The stator core of a 50 W servo motor is built up from these sheets to a length of 18 mm, 36 to a core, so 3.6 million are needed a year. On the common axis, the core is shrunk into an aluminium frame bored to 33.95 mm, and a ten-pole magnet rotor 19.2 mm in diameter turns inside it at up to 6,000 rpm. It carries twelve coils, each of 64 turns of 0.3 mm wire, laid in place by a needle that needs a lane 0.9 mm wide. Paper 0.13 mm thick lines the slots. Each core must reach winding as one solid piece, and it has to carry heat out to the frame at a winding temperature near 120 °C.

The flux alternates at 5 pole pairs × 100 rev/s = 500 Hz, so the core needs thin, insulated electrical steel: M400-50A, 0.5 mm thick, from a progressive die.

The outside is 34 mm, for 0.05 mm of shrink in the frame. The 19.8 mm bore leaves a 0.3 mm air gap. There are twelve teeth, one for each coil, 2.2 mm wide. Behind a slot the ring is still 1.27 mm thick, more than the half tooth width that it needs, since a tooth's flux splits both ways. Half a slot has about 10.7 mm² for 4.5 mm² of copper, which leaves room for paper, enamel and the needle's lane. The tooth tips widen to 3.8 mm and leave a mouth of about 1.4 mm for the needle.

Three half-sheared pegs, 1 mm in diameter and 0.25 high, lock each sheet to the next in the die. They sit at the roots of teeth, where there is most iron. If every sheet had them, the die would also lock each core to the next, and no core would come out 18 mm long. So one sheet in 36, the one at the end where the pegs would stand out, has three 1 mm holes right through in place of its pegs and pits; its neighbour's pegs still grip in them. The die pierces these holes at every 36th stroke. The program builds both kinds of sheet; its result is the one with pegs, and the other is end_sheet.

CAD program (FreeCAD, mm):

```python
"""Stator lamination."""

import FreeCAD as App
import Part
from FreeCAD import Vector
from math import cos, hypot, radians, sin, tan

STATOR_D = 34
STATOR_BORE = 19.8
LAMINATION_T = 0.5
SLOTS, TOOTH_W, TIP_W, TIP_R, YOKE_R, SLOT_CORNER = 12, 2.2, 3.8, 10.7, 15.2, 0.3
STATOR_PEGS = (3, 15.2, 1, 0.25)
PEG_GRIP = 0.02
LINER_T = 0.13


def slot_corners():
    """One slot, between the tooth on +y and the next one clockwise."""
    half = radians(180 / SLOTS)
    mouth_r = STATOR_BORE / 2 - 1
    side = [(TIP_W / 2, mouth_r), (TIP_W / 2, TIP_R), (TOOTH_W / 2, TIP_R), (TOOTH_W / 2, YOKE_R)]
    other = [(-x * cos(2 * half) + y * sin(2 * half), x * sin(2 * half) + y * cos(2 * half)) for x, y in side]
    return [*other, (YOKE_R * tan(half), YOKE_R), *side[::-1]]


def make_slot():
    points = [Vector(x, y, 0) for x, y in slot_corners()]
    profile = Part.Face(Part.makePolygon([*points, points[0]]))
    slot = profile.extrude(Vector(0, 0, LAMINATION_T))
    corners = [
        e for e in slot.Edges
        if e.BoundBox.ZLength > LAMINATION_T / 2
        and hypot(e.CenterOfMass.x, e.CenterOfMass.y) > TIP_R + LINER_T / 2
    ]
    return slot.makeFillet(SLOT_CORNER, corners)


def interlock(sheet, pegs, thickness):
    """Half-sheared pegs on a lamination: each stands in the pit of the next sheet."""
    count, r, d, high = pegs
    for i in range(count):
        angle = radians(90 + i * 360 / count)
        x, y = r * cos(angle), r * sin(angle)
        sheet = sheet.fuse(Part.makeCylinder((d + PEG_GRIP) / 2, high, Vector(x, y, thickness)))
        sheet = sheet.cut(Part.makeCylinder(d / 2, high, Vector(x, y, 0)))
    return sheet


def make_stator_lamination():
    """One sheet."""
    slot = make_slot()
    sheet = Part.makeCylinder(STATOR_D / 2, LAMINATION_T)
    sheet = sheet.cut(Part.makeCylinder(STATOR_BORE / 2, LAMINATION_T))
    sheet = sheet.cut([slot.rotated(Vector(0, 0, 0), Vector(0, 0, 1), i * 360 / SLOTS) for i in range(SLOTS)])
    return interlock(sheet, STATOR_PEGS, LAMINATION_T).removeSplitter()


result = make_stator_lamination()  # 35 to a core
Part.show(result)
```
